Limit switches on the gantry's carriage sense a steel dog near each end of the beam. This part carries the dog off the beam's face.

The switch tips pass 20 mm from that face and need a 2 mm gap. The dog is 330 mm long, 20 mm wide and 10 mm thick. Measured from its left end on its centreline, it has screw holes for M6 at 105, 165 and 225 mm. The beam has M6 threads behind them, and two more at 80 and 250 mm, in a row 26 mm lower.

A rail seat begins 30 mm above the dog's centreline, and a buffer bracket 53 mm below it. Nothing touches the part in service, but wood dust settles on it. The dog must come off without losing the part's position. Make 120 a year, two for each machine.

The stack of sizes fixes the thickness: 20 mm to the switch, less a 2 mm gap and 10 mm of dog, leaves 8 mm. A flat aluminium profile of 50 x 8 mm, sawn to 350 mm, gives that without machining a face. It carries no load beyond the dog, and bare 6063 needs no paint.

The 50 mm width takes both rows of threads and stays between the rail seat and the bracket. The length leaves 10 mm beyond each end of the dog.

Five 6.6 mm holes are drilled. Three let the dog's screws pass through into the beam. The two in the lower row hold the rail by itself, so it stays put when the dog is removed. The profile has four grooves, 4 mm wide and 3 mm deep; all the holes lie on the flat lands between them.

CAD program (FreeCAD, mm):

```python
"""Cam rail. x = 0 is its left end, 10 mm left of the dog's; y = 0 is its middle, 13 mm below the dog's centreline; z = 0 lies on the beam."""

import FreeCAD as App
import Part
from FreeCAD import Vector

CLEAR = {4: 4.5, 5: 5.5, 6: 6.6, 8: 9, 10: 11, 12: 13.5, 16: 17.5, 20: 22}
CAM_L = 350
CAM_W = 50
CAM_T = 8
CAM_SCREWS, CAM_ROW, DOG_SCREWS = (90, 260), 13, (115, 175, 235)
PZ = Vector(0, 0, 1)


def span(size, middle=0):
    return middle - size / 2, middle + size / 2


def block(xs, ys, zs):
    """A box between limits."""
    low, high = zip(*map(sorted, (xs, ys, zs)))
    return Part.makeBox(*(b - a for a, b in zip(low, high)), Vector(*low))


def holes(points, way, d, depth):
    return [Part.makeCylinder(d / 2, depth, Vector(*p), way) for p in points]


def make_cam_rail():
    rail = block((0, CAM_L), span(CAM_W), (0, CAM_T))
    cuts = [block((0, CAM_L), span(4, y), (CAM_T - 3, CAM_T)) for y in (-21, -5, 5, 21)]
    cuts += holes([(u, -CAM_ROW, 0) for u in CAM_SCREWS] + [(u, CAM_ROW, 0) for u in DOG_SCREWS], PZ, CLEAR[6], CAM_T)
    return rail.cut(cuts).removeSplitter()


result = make_cam_rail()
Part.show(result)
```
